The contactor and overload relay of a motor starter are assembled and tested together, then put into their enclosure as one unit. Design what carries them. Datum: its middle, x right, y up.
- Enclosure: M4-tapped studs, 10 mm high, at (0, ±82), (-49, -32) and (62, 56). Their screws have 9 mm washers and are driven from the front, past the fitted unit.
- Contactor: base 108 × 79 mm, centred at (0, 17). M4 screws at (±48, 39) and (±48, -5) reach 4.3 mm beyond it.
- Relay bracket: steel foot, x -43 to 54.5, y -66 to -42, joined permanently.
- Keep clear: an earth stud at (21, 80) with a 14 mm flange.
- Walls: x -61 and 75, y ±94.
- Load: under 2.95 kg, through 100,000 starts.
- Earth: bonded through the studs, within 0.1 Ω.
- Quantity: 20,000 a year.

The enclosure's screws are driven from the front, and must stay reachable with the contactor and relay in place. The plate's main area, 110 × 140 mm, backs both the 108 mm contactor base and the bracket. Three tabs, each 16 mm wide, reach past it to studs that lie outside. The top tab is narrow enough to leave 6 mm to the earth stud's flange.

At 20,000 a year the plate is stamped in one piece from 2 mm DC01, which also lets the bracket be spot welded on. The load is light: 29 N / 4 = 7 N a screw.

A 2 mm sheet gives an M4 screw fewer than three turns of thread. I draw a 1.7 mm collar down at each contactor screw, for 3.7 mm or about five turns, without loose nuts. The collars fit in the 10 mm behind the plate. The stud holes are 4.5 mm. Zinc plating after welding prevents rust and still conducts to the studs.

The part in OpenSCAD (millimetres):

```openscad
// Mounting plate.

$fn = 96;

CLEAR_4 = 4.5;  // clearance hole
COLLAR_H = 1.7;  // drawn and tapped collar, M4 in a 2 mm sheet
PLATE_T = 2;
CHASSIS_Y = 17;
PLATE_W = 110;
PLATE_L = 140;
TAB_W = 16;
TAB_L = 176;
SIDE_TAB_X = 69;
SIDE_TAB_Y = 56;
SIDE_TAB_W = 16;
OUTER_R = 4;
INNER_R = 2;
PLATE_SCREWS = [[0, -82], [0, 82], [-49, -32], [62, SIDE_TAB_Y]];
FEET = [for (x = [-48, 48], y = [-22, 22]) [x, y]];
PLATE_TAPS = [for (p = FEET) [p.x, p.y + CHASSIS_Y]];
eps = 0.01;

module pins(places, d, z0, z1) {
    for (p = places)
        translate([p.x, p.y, z0])
            cylinder(d = d, h = z1 - z0);
}

module holes(places, d, z0, z1) {
    pins(places, d, z0 - eps, z1 + eps);
}

module plate_outline() {
    offset(r = -INNER_R) offset(delta = INNER_R)
        offset(r = OUTER_R) offset(delta = -OUTER_R)
            union() {
                square([PLATE_W, PLATE_L], center = true);
                square([TAB_W, TAB_L], center = true);
                translate([0, SIDE_TAB_Y - SIDE_TAB_W / 2])
                    square([SIDE_TAB_X, SIDE_TAB_W]);
            }
}

module plate() {
    difference() {
        union() {
            linear_extrude(PLATE_T) plate_outline();
            // Collars drawn down from the sheet
            pins(PLATE_TAPS, 4 + PLATE_T, -COLLAR_H, PLATE_T / 2);
        }
        holes(PLATE_SCREWS, CLEAR_4, 0, PLATE_T);
        holes(PLATE_TAPS, 4, -COLLAR_H, PLATE_T);
    }
}

plate();
```
